- Function: the large wheel of an 8 to 1 reduction between a small motor and a quadcopter rotor.
- All heights in mm above the ground.
- Pinion: brass, 9 teeth, module 0.3, 20°, profile shift +0.35; 12.15 from the rotor axis; height 20.0 to 23.6.
- Shaft: steel, knurled neck 1.7 across from 19.7 to 22.7, on a 2.6 head whose top is at 19.7. The gear is slid on from the other end, over a 1.5 journal.
- Bearing bush above: 4 across, lower face at 23.7. The gear passes the rotor's lift of 0.6 N to it and needs 0.4 of float there.
- Free space: radius 11.4, from 18.7 up to 23.7.
- Duty: up to 12 mN·m and 5,250 rpm; dry, some dust, no regreasing.
- Quantity: 400,000 a year.

With no regreasing, the wheel has to run dry against brass and rub on a bronze bush, so I choose acetal. Moulding gives the teeth directly, and at 400,000 a year cutting them would only add work.

Eight times nine teeth makes 72. A profile shift of −0.35 balances the pinion's and keeps the 12.15 mm centre distance. The wheel is then 22.0 mm across and stays 0.4 mm inside the free space. The peak tooth force is 12/10.8 = 1.1 N. On a 2.2 mm face, with a form factor of 0.28, since the shift and the backlash thin these teeth, that is about 6 MPa, which is low for acetal.

The hub is 3.6 mm long, more than the face, for grip on the knurl. It ends at 23.3, which leaves the 0.4 mm float. Its 1.64 mm bore passes the journal and presses on the neck. A 0.9 mm web with six 3.6 mm holes joins hub and rim; the holes save about 0.08 g. The mould is gated on the hub, so it fills evenly and the teeth stay round.

CAD program (CadQuery, mm):

```python
"""Main gear."""

import math
import cadquery as cq

LEAD_IN = 0.3
MODULE = 0.3
GEAR_TEETH = 72
SHIFT = 0.35
PRESSURE_ANGLE = 20
GEAR_BACKLASH = 0.08
GEAR_Z, GEAR_HUB_Z, GEAR_HUB, GEAR_WEB, GEAR_RIM_R = (20.4, 22.6), (19.7, 23.3), 4.2, 0.9, 9.3  # the hub ends 0.4 below the bearing bush: end float, as the nylon part that holds the bushes swells
GEAR_HOLES, GEAR_HOLE, GEAR_HOLE_R = 6, 3.6, 5.9
SHAFT_NECK = 1.7
KNURL_PRESS = 0.06


def rise(angle, run=1):
    return run * math.tan(math.radians(angle))


def polar(radius, angle):
    return radius * math.cos(math.radians(angle)), radius * math.sin(math.radians(angle))


def pin(d, z0, z1, draft):
    """A round that is d across at z0 and narrows toward z1; it widens if the draft is negative."""
    height = abs(z1 - z0)
    direction = cq.Vector(0, 0, 1 if z1 > z0 else -1)
    return cq.Workplane(obj=cq.Solid.makeCone(d / 2, d / 2 - rise(draft, height), height, cq.Vector(0, 0, z0), direction))


def turned(profile):
    """A solid of revolution about z from a profile of radius and height."""
    return cq.Workplane("XZ").polyline(profile).close().revolve(360, (0, 0, 0), (0, 1, 0))


def involute_teeth(plane, teeth, shift, backlash, first=0):
    """The outline of a spur gear, with a tooth at the angle first."""
    pitch, alpha = MODULE * teeth / 2, math.radians(PRESSURE_ANGLE)
    base, tip, root = pitch * math.cos(alpha), pitch + MODULE * (1 + shift), pitch - MODULE * (1.25 - shift)
    involute = lambda a: math.tan(a) - a
    thick = MODULE * (math.pi / 2 + 2 * shift * math.tan(alpha)) - backlash
    half = lambda r: math.degrees(thick / (2 * pitch) + involute(alpha) - involute(math.acos(min(base / r, 1))))
    step, middle = 360 / teeth, (root + tip) / 2
    outline = plane.moveTo(*polar(root, first - half(root)))
    for k in range(teeth):
        angle = first + k * step
        if k:
            outline = outline.lineTo(*polar(root, angle - half(root)))
        outline = (
            outline.threePointArc(polar(middle, angle - half(middle)), polar(tip, angle - half(tip)))
            .lineTo(*polar(tip, angle + half(tip)))
            .threePointArc(polar(middle, angle + half(middle)), polar(root, angle + half(root)))
        )
    return outline.close()


def make_main_gear():
    plane = cq.Workplane("XY", origin=(0, 0, GEAR_Z[0]))
    width = GEAR_Z[1] - GEAR_Z[0]
    gear = involute_teeth(plane, GEAR_TEETH, -SHIFT, GEAR_BACKLASH, 180 / GEAR_TEETH).extrude(width)
    gear = gear.cut(pin(2 * GEAR_RIM_R, GEAR_Z[1], GEAR_Z[0] + GEAR_WEB, 3))
    for z in GEAR_HUB_Z:
        gear = gear.union(pin(GEAR_HUB, GEAR_Z[0], z, 2))
    holes = (
        cq.Workplane("XY", origin=(0, 0, GEAR_Z[0]))
        .polarArray(GEAR_HOLE_R, 0, 360, GEAR_HOLES)
        .circle(GEAR_HOLE / 2)
        .extrude(width)
    )
    gear = gear.cut(holes)
    r, (low, high) = (SHAFT_NECK - KNURL_PRESS) / 2, GEAR_HUB_Z
    return gear.cut(turned([(0, low), (r + 0.2, low), (r, low + LEAD_IN), (r, high), (0, high)]))


result = make_main_gear()
```
